- Gives a driven wheel of a small road robot its grip; the robot weighs up to 6 kg and does 1.5 m/s.
- Sits on a finished aluminium rim, a plain cylinder 96 mm across and 16 mm wide.
- The axle must run 55 mm above the road.
- Carries up to 35 N. The brake holds 1.5 N m, the motor's peak is 1.2 N m.
- Runs in a housing 19.5 mm wide, whose rear wall stands 59 mm from the axle and scrapes off dirt.
- Wet asphalt, grit, 5 mm road markings, -10 to 40 °C.
- Ten a year.

Axle height fixes the outside at 110 mm, which leaves 7 mm of rubber on the rim and 4 mm to the scraping wall. The tread covers the rim's full 16 mm, and both outer edges are rounded to 3 mm.

Natural rubber of 60 Shore A stays elastic in frost; its wet grip is to be tested. A loose ring could creep on a plain cylinder under braking, where 1.5 N m makes 27 N at the tread. So the rubber is pressed and vulcanised straight onto the primed rim; spread over the whole seat, the bond sees less than 0.01 MPa.

Ten a year don't pay for an injection mould. A simple two-part press mould takes the rim as its core and splits in the middle of the tread, so both rounded edges release.

The model, in build123d:

```python
"""Tyre. It lies on its side: z runs along the axle, from one side face."""

from build123d import *

AXLE_Z = 55                         # height of the wheel's axle above the road
TYRE_D = 2 * AXLE_Z
RIM_D = 96
TYRE_W = 16


def turned(outside, inside=None):
    """A round piece from its two profiles, (diameter, z), both listed from the same end; solid if there is no inside."""
    inside = inside or [(0, outside[0][1]), (0, outside[-1][1])]
    with BuildPart() as piece:
        with BuildSketch(Plane.XZ):
            Polygon(*[(d / 2, z) for d, z in outside + inside[::-1]], align=None)
        revolve(axis=Axis.Z)
    return piece.part


def ring(outer, inner, height):
    return turned([(outer, height), (outer, 0)], [(inner, height), (inner, 0)])


with BuildPart() as tyre:
    add(ring(TYRE_D, RIM_D, TYRE_W))
    fillet([e for e in tyre.edges().filter_by(GeomType.CIRCLE) if e.radius > RIM_D / 2 + 1], 3)

result = tyre.part
```
